We need 600 plates a year to close the ends of a 160 × 80 mm aluminium guide profile and to carry the pulley blocks. Datum: bed z = 0, centre line y = 0, inner face against the profile.

- Profile threads: M6 at y ±72.5, z 74; M8 at y ±71.5, z 27. Screws are 20 long.
- Profile slots: in the underside, T-slots for M8 nuts at y ±45, 10 wide up to z 7 and 18 wide from there to z 13.5; the pulley blocks shut their ends, so the nuts go in through a gap in the profile's lips. In both sides, foot grooves for mounting blocks, which the plate must leave open, 11 deep, z 6 to 14 at the mouth and z 4 to 14 behind it.
- Pulley block, 100 wide, z 0 to 78, on the outer face: M8 threads at y ±29, z 19 and 59, reachable only from the inner side.
- A 30 mm belt passes at z 9.4 to 14.9 and z 63.1 to 68.6.
- Three steel strips, 17 × 0.15, arrive at z 79.7, y 0 and ±42, and must be held at 20 N each.
- Two rubber buffers, 20 diameter and 15 high with M5 × 5 studs, at y ±46, z 48, stand 9 mm out of the inner face.

The belt presses the block toward the profile with up to 5,700 N. Top limit: z 100.

The belt presses this plate against the profile, so the screws mainly locate it and a plain 12 mm plate is enough. I mill it from 6061-T6 flat bar and anodise it black.

Counterbores 8.3 mm deep sink the M8 heads and leave 3.7 mm under them. Those for the profile screws open outward. Those for the block open inward, as nothing else can reach them.

The belt gets two slots of 42 × 10, with about 2 mm above and below it. The buffers sit in 24 mm seats, 6 mm deep, which brings their faces to 9 mm.

The plate is 90 mm high, 10 above the profile, to hold the strips. Each passes a slot 21 wide and 4 high, and two M5 set screws from the top clamp it to the slot's floor through 6.3 mm of metal. The lower outline repeats the profile's bed slots and foot grooves.

CAD program (FreeCAD, mm):

```python
"""End plate. Its inner face lies at x = 0."""

import FreeCAD as App
import Part
from FreeCAD import Vector

CLEAR = {5: 5.5, 6: 6.6, 8: 9}
COUNTERBORE = {6: (11, 6.3), 8: (14, 8.3)}
WIDTH = 160
HEIGHT = 80
BAND_YS = (-42, 0, 42)
RECESS_DEEP = 0.3
BED_SLOT_Y, BED_SLOT = 45, (10, 7, 18, 13.5)  # T-slots for DIN 508 M8 nuts: mouth, lip, head, depth
FOOT_GROOVE = ((0, 6), (5, 6), (7, 4), (11, 4), (11, 14), (0, 14))  # for mounting blocks: depth, height
END_SCREWS = ((6, 72.5, 74, 20), (8, 71.5, 27, 20))  # thread, y, z, length
BUFFER_AT = (46, 48)
BUFFER_SEAT, BUFFER_DEEP = 24, 6
BAND_Z = HEIGHT - RECESS_DEEP
PLATE_T, PLATE_H, PLATE_CORNER, CUTTER_R = 12, 90, 1, 2.2
BAND_SLOT_L, BAND_EYE, SET_SCREW_GAP = 21, 5, 11
BAND_SLOT_H = 4  # the smallest cutter that reaches through
SET_SCREW_YS = [y + side * SET_SCREW_GAP / 2 for y in BAND_YS for side in (-1, 1)]
BELT_SLOT_L, BELT_SLOT_H, BELT_SLOT_DZ = 42, 10, 27
BLOCK_H = 78
BLOCK_SCREWS = (58, 40)
AXIS_Z = BLOCK_H / 2
OUTWARD, INWARD = Vector(1, 0, 0), Vector(-1, 0, 0)


def pair(y, z):
    return [(-y, z), (y, z)]


def edges_along_x(shape):
    return [e for e in shape.Edges if e.BoundBox.XLength > PLATE_T / 2]


def upright_box(width, height, z=0):
    return Part.makeBox(PLATE_T, width, height, Vector(0, -width / 2, z))


def side_groove():
    """The groove in the side face at +y, with its roots rounded by the cutter."""
    points = [Vector(0, WIDTH / 2 - deep, z) for deep, z in FOOT_GROOVE]
    groove = Part.Face(Part.makePolygon(points + points[:1])).extrude(OUTWARD * PLATE_T)
    roots = [
        e for e in edges_along_x(groove)
        if WIDTH / 2 - e.CenterOfMass.y > FOOT_GROOVE[1][0] + 1
    ]
    return groove.makeFillet(CUTTER_R, roots)


def t_slot(mouth, lip, head, deep):
    slot = upright_box(head, deep - lip, lip)
    slot = slot.makeFillet(CUTTER_R, edges_along_x(slot))
    return slot.fuse(upright_box(mouth, lip))


def round_slot(y, z, length, height):
    r = height / 2
    a = length / 2 - r
    outline = Part.Wire([
        Part.LineSegment(Vector(0, y - a, z - r), Vector(0, y + a, z - r)).toShape(),
        Part.Arc(Vector(0, y + a, z - r), Vector(0, y + a + r, z), Vector(0, y + a, z + r)).toShape(),
        Part.LineSegment(Vector(0, y + a, z + r), Vector(0, y - a, z + r)).toShape(),
        Part.Arc(Vector(0, y - a, z + r), Vector(0, y - a - r, z), Vector(0, y - a, z - r)).toShape(),
    ])
    return Part.Face(outline).extrude(OUTWARD * PLATE_T)


def counterbored_hole(start, direction, hole, seat, deep):
    return Part.makeCylinder(hole / 2, PLATE_T, start, direction).fuse(
        Part.makeCylinder(seat / 2, deep, start, direction)
    )


plate = upright_box(WIDTH, PLATE_H)
top_corners = [e for e in edges_along_x(plate) if e.CenterOfMass.z > PLATE_H / 2]
plate = plate.makeChamfer(PLATE_CORNER, top_corners)

groove = side_groove()
plate = plate.cut(groove).cut(groove.mirror(Vector(0, 0, 0), Vector(0, 1, 0)))

bed_slot = t_slot(*BED_SLOT)
for y in (-BED_SLOT_Y, BED_SLOT_Y):
    plate = plate.cut(bed_slot.translated(Vector(0, y, 0)))

band_slot_z = BAND_Z + BAND_SLOT_H / 2
for y in BAND_YS:
    plate = plate.cut(round_slot(y, band_slot_z, BAND_SLOT_L, BAND_SLOT_H))
    plate = plate.cut(Part.makeCylinder(BAND_EYE / 2, PLATE_T, Vector(0, y, band_slot_z), OUTWARD))
for z in (AXIS_Z - BELT_SLOT_DZ, AXIS_Z + BELT_SLOT_DZ):
    plate = plate.cut(round_slot(0, z, BELT_SLOT_L, BELT_SLOT_H))

for d, y, z, _ in END_SCREWS:
    for hole_y, hole_z in pair(y, z):
        start = Vector(PLATE_T, hole_y, hole_z)
        plate = plate.cut(counterbored_hole(start, INWARD, CLEAR[d], *COUNTERBORE[d]))

# block screws and buffers, sunk into the inner face
for side in (-1, 1):
    for y, z in pair(BLOCK_SCREWS[0] / 2, AXIS_Z + side * BLOCK_SCREWS[1] / 2):
        plate = plate.cut(counterbored_hole(Vector(0, y, z), OUTWARD, CLEAR[8], *COUNTERBORE[8]))
for y, z in pair(*BUFFER_AT):
    plate = plate.cut(counterbored_hole(Vector(0, y, z), OUTWARD, 5, BUFFER_SEAT, BUFFER_DEEP))

# set screws, from the top down into the band slots
for y in SET_SCREW_YS:
    plate = plate.cut(
        Part.makeCylinder(
            5 / 2,
            PLATE_H - BAND_Z - BAND_SLOT_H / 2,
            Vector(PLATE_T / 2, y, PLATE_H),
            Vector(0, 0, -1),
        )
    )

result = plate.removeSplitter()
Part.show(result)
```
